A robot's upper arm has an open pod on each side at the elbow. The right one holds a belt drive, the left one connectors. Both need a cover that comes off for service, and the pods mirror each other.

Datum: the elbow axis on the pod's flat rim; z runs up the arm. The rim's outline is a 64 mm radius about the axis and a 52.5 mm radius centred at z −202, joined by straight flanks. M4 threads (x, z): (0, 58.7), (±58.7, 0), (±47, −206.9), (0, −249.2).

The tallest thing inside is a pulley, 41 mm across at z −190, which stands 23 mm above the rim. Nothing may stand more than 41 mm above it outside. For IP67, a 3 mm foam ring, stuck to the cover inside the screws, is to be squeezed to 2 mm. With two per arm we need 1,600 a year.

Since the outline is symmetrical about the arm's centre line, one shape fits both pods when turned round. One mould then makes all 1,600, which settles injection moulding, in ABS.

The dome rises 28 mm above the rim. Its roof is 2.5 mm thick, so 2.5 mm remain over the pulley. The outer edge has a 19 mm radius and the inner one 15 mm, which stiffens the long roof without ribs.

The side wall is 4 mm thick to give the foam its seat. A rebate behind a 1 mm skirt, with its roof 2 mm off the casting, locates the ring and sets its squeeze. Solid pads at the six screws land on the casting and hold the visible seam at 0.8 mm.

The screw heads sit 12.2 mm above the rim, in wells that run out through the side, so an M4 × 20 reaches 7.8 mm into the casting. The wells and the drafted walls open along the pull, and the mould needs no slides.

The model, in CadQuery:

```python
"""Arm cover, drawn in place on the right pod.

The origin is the shoulder joint's axis in the arm's middle plane, with z up the arm:
the elbow axis lies at z 440, the pod's rim at y -84, and the dome rises toward -y.
"""

import math
import cadquery as cq

UPPER = 440
DRAFT = 1
SHELL, NOTCH_WALL, PIN_DRAFT = 2.5, 2.2, 0.7  # covers: roof, wall of a screw's notch, and the draft of its hole
SEAM = 0.8
RIM = 4  # a casting's rim and its cover's side wall: the gasket is stuck to the cover, and lies between the two with its whole width
COVER_GAP = 2
COVER_SKIRT = 1
PAD_WALL = 1
LUG_WALL = 3.6
CLEAR = {3: 3.4, 4: 4.5, 5: 5.5, 6: 6.6, 8: 9, 10: 11}
HEAD = {3: 5.5, 4: 7, 5: 8.5, 6: 10, 8: 13}  # ISO 4762
POD_FLOOR = 12.2
EDGE_M4 = 5.3
POD_Z, POD_LOW_R, POD_TOP_R, POD_SEAM, POD_Y, POD_EDGE = 238, 54, 65.5, 84, 112, 19


def polar(centre, radius, angle):
    return centre[0] + radius * math.cos(math.radians(angle)), centre[1] + radius * math.sin(math.radians(angle))


def lean(high, angle=DRAFT):
    return high * math.tan(math.radians(angle))


def rim_screws(y, spots):
    """Screws along a cover's edge: x, z and the angle at which each one's notch opens."""
    return [
        cq.Plane(origin=(x, y, z), xDir=(math.cos(math.radians(a)), 0, math.sin(math.radians(a))), normal=(0, -1, 0))
        for x, z, a in spots
    ]


POD_TOP_SCREW, POD_LOW_SCREW = (r - lean(POD_SEAM) - EDGE_M4 for r in (POD_TOP_R, POD_LOW_R))
POD_SPOTS = [
    *((*polar((0, UPPER), POD_TOP_SCREW, a), a) for a in (0, 90, 180)),
    *((*polar((0, POD_Z), POD_LOW_SCREW, a), a) for a in (-6, -90, 186)),
]


def slot(place, long, wide, high, angle, lift=0):
    """A drafted slot that runs from the screw's axis toward the place's +x."""
    return (
        cq.Workplane(place)
        .workplane(offset=lift)
        .center(long / 2, 0)
        .slot2D(long + wide, wide)
        .extrude(high, taper=angle)
    )


def notch(place, wide, high, lift=0):
    """A round-ended slot that opens toward +x, with draft."""
    return slot(place, 24, wide, high, -DRAFT, lift)


POD_FLARE = math.degrees(math.asin((POD_LOW_R - POD_TOP_R) / (UPPER - POD_Z)))


def pod_outline(y, wall=0):
    low, top = POD_LOW_R - wall, POD_TOP_R - wall
    a, b = polar((0, POD_Z), low, POD_FLARE), polar((0, UPPER), top, POD_FLARE)
    return (
        cq.Workplane("XZ", origin=(0, y, 0))
        .moveTo(*a)
        .lineTo(*b)
        .threePointArc((0, UPPER + top), (-b[0], b[1]))
        .lineTo(-a[0], a[1])
        .threePointArc((0, POD_Z - low), a)
        .close()
    )


def screw_pin(place, floor, screw):
    """The screw hole of a cover, which widens toward its rim."""
    r = CLEAR[screw] / 2
    return cq.Workplane(place).circle(r + lean(floor, PIN_DRAFT)).extrude(floor, taper=PIN_DRAFT)


def screw_pad(place, screw):
    """It lands on the casting: the screw clamps solid, and the seam keeps its width."""
    return slot(place, 1.2, CLEAR[screw] + 2 * PAD_WALL, COVER_GAP, -3)


def rebate(y, wall):
    """The gasket's room behind a cover's skirt, from the casting's face up."""
    return pod_outline(y, wall + COVER_SKIRT).extrude(COVER_GAP, taper=3)


def cover(outside, inside, room, places, floor, screw):
    """A shell with a notch at each screw; the notch's floor stands on a lug of the wall."""
    well = HEAD[screw] + 1
    hollow = inside
    for place in places:
        hollow = hollow.cut(notch(place, well + 2 * NOTCH_WALL, 50, floor - SHELL))
        hollow = hollow.cut(notch(place, CLEAR[screw] + 2 * LUG_WALL, floor - 1))
    shell = outside.cut(hollow).cut(room)
    for place in places:
        shell = shell.union(screw_pad(place, screw))
    for place in places:
        shell = shell.cut(notch(place, well, 50, floor)).cut(screw_pin(place, floor, screw))
    return shell


seam = POD_SEAM
top = POD_Y
edge = POD_EDGE
places = rim_screws(-POD_SEAM, POD_SPOTS)
floor = POD_FLOOR
screw = 4

outside, inside = (
    pod_outline(-seam - SEAM, lean(seam) + wall)
    .extrude(top - seam - SEAM - roof, taper=DRAFT)
    .faces("<Y")
    .edges()
    .fillet(edge - wall)
    for wall, roof in ((0, 0), (RIM, SHELL))
)

result = cover(outside, inside, rebate(-seam, lean(seam)), places, floor, screw)
```
